- Fixes two swinging links to the flat back of a bicycle lamp.
- Datum: the centre of the piece, on the lamp's back.
- Lamp's back: 50 mm wide with rounded edges. A dome 30 mm across and 3 mm high stands out at the datum.
- Rivets: four of 2 mm, 18 mm to each side, 15 mm above and below.
- Two reflector tabs lie flush in the back, 18.3 to 20.5 mm to each side and 4 mm below the datum. They must be kept from lifting.
- Links: 3 mm wire with a straight pivot 28 mm long, one 23 mm above the datum and one 23 mm below. They swing through 36 degrees. Each link's two ends meet in the middle of this pivot and must be held in line.
- Loads: 50 N up or down on the lower pivot, together with 50 N outward on one pivot and inward on the other.
- Rain and road dirt; 50,000 a year.

The links need bearings and the lamp needs a flat, riveted plate. One strip of 0.8 mm steel gives both if its ends are curled round the wire. That saves separate pins.

The sleeves are 28 mm wide, the whole length of each pivot. They curl through 300 degrees with 0.15 mm of play a side, and so also keep the wire's butted ends in line. They are closed after the links are in.

The plate is 43 x 40 mm with a 32 mm opening for the dome. The bands left beside the opening cover most of each reflector tab.

The worst place is the line of the rivets. A pivot's 50 N acts 8 mm beyond it, and the upright 50 N adds 2 mm of offset: 500 N mm over a section modulus of 2.95 mm³, or 170 MPa. Temper-rolled strip with a yield of 415 MPa takes this. It is pressed in a progressive die, phosphated and japanned.

The model, in OpenSCAD:

```openscad
// Strap. The origin is in the middle of the sheet's thickness; the lamp's back is at y = 0.4.

$fn = 96;

BRACKET_T = 0.8;
PLAY = 0.1;
RUN = 0.15;
SLEEVE_CURL = 300;
RIVET_D = 2;
STRAP_W = 43;
STRAP_L = 40;
STRAP_CORNER = 4.5;
STRAP_HOLE_D = 32;
STRAP_WAIST = 40;
WAIST_R = 60;
STRAP_RIVETS = [36, 30];
SLEEVE_W = 28;
SLEEVE_PITCH = 46;
WIRE_D = 3;
SLEEVE_R = (WIRE_D + BRACKET_T) / 2 + RUN;

// A point (y, z) at this distance and angle from the middle of the upper curl.
function polar(length, angle) = [
    -SLEEVE_R + length * cos(angle),
    SLEEVE_PITCH / 2 + length * sin(angle)
];

// The upper half of the sleeves' profile, in (y, z).
module sleeve_profile() {
    outer = SLEEVE_R + BRACKET_T / 2;
    inner = SLEEVE_R - BRACKET_T / 2;
    steps = ceil($fn * SLEEVE_CURL / 360);
    polygon(concat(
        [[BRACKET_T / 2, 0]],
        [for (i = [0 : steps]) polar(outer, SLEEVE_CURL * i / steps)],
        [for (i = [steps : -1 : 0]) polar(inner, SLEEVE_CURL * i / steps)],
        [[-BRACKET_T / 2, 0]]
    ));
}

// A plate in y = 0 whose ends are curled toward -y round the links.
module sleeves() {
    rotate([90, 0, 90])
        linear_extrude(SLEEVE_W, center = true) {
            sleeve_profile();
            mirror([0, 1]) sleeve_profile();
        }
}

module outline() {
    difference() {
        offset(r = STRAP_CORNER)
            square([STRAP_W - 2 * STRAP_CORNER, STRAP_L - 2 * STRAP_CORNER], center = true);
        for (x = [-1, 1])
            translate([x * (STRAP_WAIST / 2 + WAIST_R), 0])
                circle(r = WAIST_R, $fn = 720);
        for (x = [-1, 1], z = [-1, 1])
            translate([x * STRAP_RIVETS[0] / 2, z * STRAP_RIVETS[1] / 2])
                circle(d = RIVET_D + PLAY);
    }
}

// opening for the back's dome
module opening() {
    rotate([90, 0, 0])
        cylinder(d = STRAP_HOLE_D, h = 2 * BRACKET_T, center = true, $fn = 192);
}

module strap() {
    difference() {
        union() {
            rotate([90, 0, 0])
                linear_extrude(BRACKET_T, center = true)
                    outline();
            sleeves();
        }
        opening();
    }
}

strap();
```
